Design the hose port that carries air through the lid of a small vacuum pump. The lid is 3 mm thick with an 8.2 mm hole. Below it come a 1.6 mm washer and a 4 mm thick M8 × 1 nut, which a user's pulling on the hose must not loosen. Soft silicone hose of 5 mm bore and 8 mm outside diameter pushes on above the lid and again below the nut. The port sees moist air from −70 kPa to 1 bar gauge at about 7 L/min, and hoses are changed often by hand. Each pump has an inlet and an outlet, so 6,000 are needed a year.

The part is round apart from a grip for the spanner, so I turn it from 12 mm hexagon brass bar and the flats come with the stock. It needs two chuckings, since both ends carry barbs. Nickel plating protects it from damp air and handling. Each end has three teeth, 6.3 mm over the crests and 5.7 mm at the roots. The crests stretch the 5 mm hose by 26%, enough grip for a hose that still comes off by hand. The 4 mm bore leaves 0.85 mm of wall at the roots. The hexagon is 3 mm high and seats on the lid. Below it, the 10 mm shank covers lid, washer and nut, 8.6 mm in all. A relief 2 mm wide lets the thread finish inside the lid's thickness, so the nut can always draw tight.

The model, in CadQuery:

```python
"""Barb."""

import math

import cadquery as cq

BARB_AF, BARB_HEX, BARB_BORE = 12, 3, 4
BARB_ROOT, BARB_CREST, BARB_PITCH, BARB_L = 5.7, 6.3, 3.2, 12
BARB_THREAD, BARB_SHANK, RELIEF_D, RELIEF_W = 8, 10, 6.6, 2  # M8 x 1
THREAD_LEAD, HEX_CHAMFER = 0.7, [(5.8, 0), (7.2, 0.8)]  # radius and depth


def turned(*points):
    """A body of revolution about Z from its half section (r, z)."""
    return cq.Workplane("XZ").polyline(points).close().revolve(360, (0, 0, 0), (0, 1, 0))


def barb_teeth():
    """Three barbs for 5 x 8 hose, as (radius, distance from the tip)."""
    teeth = [(BARB_ROOT / 2, 0)]
    for k in (1, 2, 3):
        teeth += [(BARB_CREST / 2, k * BARB_PITCH - 0.4), (BARB_ROOT / 2, k * BARB_PITCH)]
    return teeth + [(BARB_ROOT / 2, BARB_L)]


shank = [(BARB_THREAD / 2 - THREAD_LEAD, -BARB_SHANK), (BARB_THREAD / 2, THREAD_LEAD - BARB_SHANK),
         (BARB_THREAD / 2, -RELIEF_W), (RELIEF_D / 2, -RELIEF_W), (RELIEF_D / 2, 0)]
lower = [(r, s - BARB_SHANK - BARB_L) for r, s in barb_teeth()]
upper = [(r, BARB_HEX + BARB_L - s) for r, s in reversed(barb_teeth())]

result = (
    cq.Workplane("XY")
    .polygon(6, BARB_AF / math.cos(math.pi / 6))
    .extrude(BARB_HEX)
    .cut(turned(*[(r, BARB_HEX - depth) for r, depth in HEX_CHAMFER], (BARB_AF, BARB_HEX)))
    .union(turned((0, -BARB_SHANK - BARB_L), *lower, *shank, *upper, (0, BARB_HEX + BARB_L)))
    .faces(">Z")
    .workplane()
    .hole(BARB_BORE)
)
```
